- Soft calf and shin of a leg prosthesis, from ankle to knee.
- Heights from the floor, widths from the tube's axis.
- Outside, measured over a 0.8 mm stocking (front, back, each side): 35, 48, 33 mm at 160; 46, 53, 43 at 265; 56, 72, 55 at 370.
- Ankle: a flat plate, its top at 98, is glued to the foam's end.
- Inside: a 30 mm tube, and round its foot a fitting of 53 mm diameter up to 100, 48 mm up to 121, then 36 mm up to 150. The foam is drawn on over it from below. From 316 up there is a knee mechanism 54 mm wide, whose links rock.
- A round cap of 54 mm radius, centred at 471 and 8 mm forward on the straight leg, sweeps past the front when the knee bends to 120 degrees; by 30 degrees its centre has moved 24 mm further forward. The thigh's cover closes in behind.
- A stretchy sleeve, 3.8 mm thick, slides over the top, down to 375 behind and to 175 along the shin. It must lie flush. The last 20 mm of its tongue are glued to this foam.
- 200 a year.

The piece only gives shape, so it is moulded in soft foam round a core that leaves the metalwork free.

The bore follows what is inside. It is 55 mm wide at the ankle to clear the fitting's 53 mm rim, narrows to 30 mm at 270, where it closes on the tube and centres the foam, and opens above 295 into a chamber for the knee. That chamber is 82 mm wide at 362 and 86 mm at the top, so the rocking links do not rub. The 30 mm neck has to stretch by 77% to pass the 53 mm rim as the foam is drawn on, so the foam must be a grade that stretches by at least 150% before it tears.

The top edge is shaped by the bend. In front it stops at 413, below the cap's sweep. It rises to 436 near the middle of each side, where nothing passes, and falls toward the back to make room for the thigh's cover.

Where the sleeve slides, the outside is set in by 3.9 mm, with a long tongue down the shin to 175. The 0.1 mm of play lets the sleeve move while the outline stays smooth.

CAD program (FreeCAD, mm):

```python
"""Shin foam."""

import math
import FreeCAD as App
import Part
from FreeCAD import Vector

FOOT = [
    (-179, 33, -179, 25, 6, 7, 0.5, 2),
    (-175, 38, -175, 18, 17, 20, 0.52, 2.3),
    (-167, 40.5, -167, 12, 31, 30, 0.56, 2.6),
    (-152, 42.5, -152, 6.5, 44, 36, 0.6, 3),
    (-130, 45, -130, 2, 54, 38, 0.64, 3.2),
    (-105, 53.5, -104, 0, 56, 38, 0.68, 3.2),
    (-82, 66, -72, 3, 54, 35, 0.7, 3.2),
    (-65, 79, -35, 7, 48, 33, 0.7, 3.2),
    (-53, 88, 3, 9, 44, 32, 0.7, 3.2),
    (-47, 92, 39, 10, 43, 33, 0.66, 2.8),
    (-43.5, 94.5, 61, 19, 41, 33, 0.6, 2.5),
    (-40.5, 97, 68, 41, 38, 33, 0.55, 2.3),
    (-38, 100, 62, 69, 37, 33, 0.52, 2.1),
    (-36, 107, 54, 97, 35, 33, 0.5, 2),
]
LEG = [
    (125, -35, 50, 34, 34), (160, -35, 48, 33, 33), (210, -39, 48, 37, 37), (265, -46, 53, 43, 43),
    (320, -51, 66, 52, 52), (370, -56, 72, 55, 55), (420, -61, 65, 55, 55), (465, -71, 54, 55, 55),
    (505, -79, 48, 56, 56), (555, -82, 54, 62, 62), (610, -91, 65, 71, 69), (665, -97, 72, 78, 73),
    (715, -99, 71, 80, 73), (750, -96, 70, 78, 75), (790, -103, 77, 83, 80), (830, -113, 90, 87, 84),
    (870, -117, 98, 89, 85), (910, -114, 98, 88, 84), (950, -107, 89, 81, 78), (990, -87, 68, 69, 64),
]
TOE_CLEFTS = [(-2, 1.4), (-19, 0.9), (-33, 0.8)]  # y and depth of the hollows between the toes
TOE_ROOT_X = -140
TOE_OUT = 5
AROUND = [270 + 6 * k for k in range(60)]
KNIT = 0.8  # the stocking's thickness
CORD_ANGLE = 84
CORD_SLEEVE_D = 3
ANKLE_Z = 96
CONNECTION_T = 2
COVER_GRIP_Z = 695
KNEE_FOAM_T = 3.8
KNEE_FOAM_PLAY = 0.1
KNEE_FOAM_HEM = [(-90, 175), (-12, 175), (-4, 375), (90, 375)]  # x, z: the tongue runs down the shin
SHIN_FOAM_END = [(-80, 413), (-38, 413), (-20, 436), (80, 388)]  # x, z: the top edge, cut low in front, where the knee cap passes
SHIN_ROOM = [(440, -53, 46, 43), (362, -44, 44, 41)]
SHIN_BORE = [(314, 33), (295, 17), (270, 15), (175, 20), (150, 25.5), (ANKLE_Z + CONNECTION_T, 27.5)]  # z, radius


def blend(xs, rows, x):
    """The row at x, on smooth curves through the given rows."""
    k = min(max(sum(at <= x for at in xs) - 1, 0), len(xs) - 2)

    def slope(i):
        a, b = max(i - 1, 0), min(i + 1, len(xs) - 1)
        if i in (a, b):
            return [(q - p) / (xs[b] - xs[a]) for p, q in zip(rows[a], rows[b])]
        g, h = xs[i] - xs[a], xs[b] - xs[i]
        return [((m - p) / g * h + (q - m) / h * g) / (g + h) for p, m, q in zip(rows[a], rows[i], rows[b])]

    h = xs[k + 1] - xs[k]
    t = (x - xs[k]) / h
    return [(1 + 2 * t) * (1 - t) ** 2 * a + t * (1 - t) ** 2 * h * p + t * t * (3 - 2 * t) * b + t * t * (t - 1) * h * q
            for a, b, p, q in zip(rows[k], rows[k + 1], slope(k), slope(k + 1))]


def ease(t):
    t = min(max(t, 0), 1)
    return t * t * (3 - 2 * t)


def steps(a, b, most):
    n = max(math.ceil(abs(b - a) / most), 1)
    return [a + (b - a) * k / n for k in range(n + 1)]


def toward(angle):
    return Vector(-math.cos(math.radians(angle)), -math.sin(math.radians(angle)), 0)


ROWS = FOOT + [(front, z, back, z, outer, inner, 0.5, 2) for z, front, back, outer, inner in LEG]
_spans = [max(math.dist(a[:2], b[:2]), math.dist(a[2:4], b[2:4]), math.hypot(a[0] - b[0], a[4] - b[4])) for a, b in zip(ROWS, ROWS[1:len(FOOT) + 1])]
STATIONS = [LEG[0][0] - sum(_spans[k:]) for k in range(len(_spans))] + [row[0] for row in LEG]  # above the ankle a station is its height


def section(station):
    return blend(STATIONS, ROWS, station)


def form(station, angle):
    """A point of the leg's outer form."""
    fx, fz, bx, bz, outer, inner, widest, full = section(station)
    c, s = math.cos(math.radians(angle)), math.sin(math.radians(angle))
    r = 1 if c > 0 else (abs(c) ** full + abs(s) ** full) ** (-1 / full)
    t = widest - r * c * (widest if c > 0 else 1 - widest)
    x, y, z = fx + (bx - fx) * t, -r * s * (outer if s > 0 else inner), fz + (bz - fz) * t
    if x < TOE_ROOT_X:
        z -= ease((TOE_ROOT_X - x) / 20) * ease((fz - bz - 12) / 12) * ease(c) * sum(depth * math.exp(-((y - at) / 4) ** 2) for at, depth in TOE_CLEFTS)
    turn = math.radians(TOE_OUT * ease((ANKLE_Z + 80 - z) / 70))
    return Vector(x * math.cos(turn) - y * math.sin(turn), x * math.sin(turn) + y * math.cos(turn), z)


def normal(surface, station, angle):
    n = (surface(station, angle + 0.5) - surface(station, angle - 0.5)).cross(surface(station + 0.5, angle) - surface(station - 0.5, angle))
    n.normalize()
    return n


def level(surface, z, angle, out):
    """The point at height z that lies so far outside a surface."""
    n = normal(surface, z, angle)
    return surface(z, angle) + Vector(n.x, n.y, 0) * (out / (1 - n.z ** 2))


def over_cord(angle):
    return math.exp(-((angle % 360 - CORD_ANGLE) / 6) ** 2)


def skin(station, angle, out=0.0):
    """A point so far outside the stocking. The last term, a ridge over a cord on the thigh, starts at 695, above this piece."""
    if station == STATIONS[0]:
        return form(station, angle) + toward(TOE_OUT) * out
    if station < LEG[0][0]:
        return form(station, angle) + normal(form, station, angle) * out
    return level(form, station, angle, out + (CORD_SLEEVE_D + 0.4) * over_cord(angle) * ease((station - COVER_GRIP_Z) / 50))


def ankle(z, angle, out):
    """The same at a true height near the ankle, where the sections fan out."""
    low, high = STATIONS[6], LEG[1][0]
    for _ in range(22):
        middle = (low + high) / 2
        low, high = (middle, high) if skin(middle, angle, out).z < z else (low, middle)
    point = skin(low, angle, out)
    return Vector(point.x, point.y, z)


def ring(point):
    points = [point(a) for a in AROUND]
    curve = Part.BSplineCurve()
    curve.interpolate(Points=points + points[:1], Parameters=[float(k) for k in range(len(AROUND) + 1)])
    return Part.Wire([curve.toShape()])


def sewn(faces):
    shell = Part.makeCompound(faces)
    shell.sewShape()
    solid = Part.Solid(shell.Shells[0])
    if solid.Volume < 0:
        solid.reverse()
    return solid


def hull(*runs):
    """The solid inside runs of rings: each run is one smooth loft, straight bands join them, and the ends are capped."""
    faces = [face for run in runs if len(run) > 1 for face in Part.makeLoft(run, False, False, False, 8).Faces]
    for a, b in zip(runs, runs[1:]):
        faces += Part.makeLoft([a[-1], b[0]], False, True).Faces
    for end in (runs[0][0], runs[-1][-1]):
        faces.append(Part.Face(end))
    return sewn(faces)


def slab(corners, width):
    """A side outline (x, z), drawn out evenly to both sides."""
    points = [Vector(x, width / 2, z) for x, z in corners]
    return Part.Face(Part.makePolygon(points + points[:1])).extrude(Vector(0, -width, 0))


def under(line):
    """All that lies under a line (x, z) seen from the side."""
    return slab([(line[0][0], -20), (line[-1][0], -20), *line[::-1]], 200)


def foam_rings(low, high, out=-KNIT, most=18):
    return [ring(lambda a: skin(z, a, out)) for z in steps(low, high, most)]


LAP_IN = -KNIT - KNEE_FOAM_T
LAP_BED = LAP_IN - KNEE_FOAM_PLAY
TONGUE_Z, HEM_Z = KNEE_FOAM_HEM[0][1], KNEE_FOAM_HEM[-1][1]


def ovals(rows):
    return [[ring(lambda a: Vector(toward(a).x * (back if toward(a).x > 0 else -front), half * toward(a).y, z))] for z, front, back, half in rows]


def shin_outside():
    """The calf, and the bed that the knee section slides on."""
    low = [ring(lambda a: ankle(ANKLE_Z + CONNECTION_T + rise, a, -KNIT)) for rise in (0, 4, 10, 19, 31, 46)]
    calf = hull(low + foam_rings(LEG[1][0] + 2, HEM_Z + 5)).common(under(KNEE_FOAM_HEM))
    bed = hull(foam_rings(TONGUE_Z - 5, SHIN_ROOM[0][0], LAP_BED)).common(under(SHIN_FOAM_END))
    return calf.fuse(bed).removeSplitter()


def shin_room():
    return ovals(SHIN_ROOM + [(z, -r, r, r) for z, r in SHIN_BORE])


blank, room = shin_outside(), hull(*shin_room())
foam = blank.cut(room)

result = foam
Part.show(result)
```
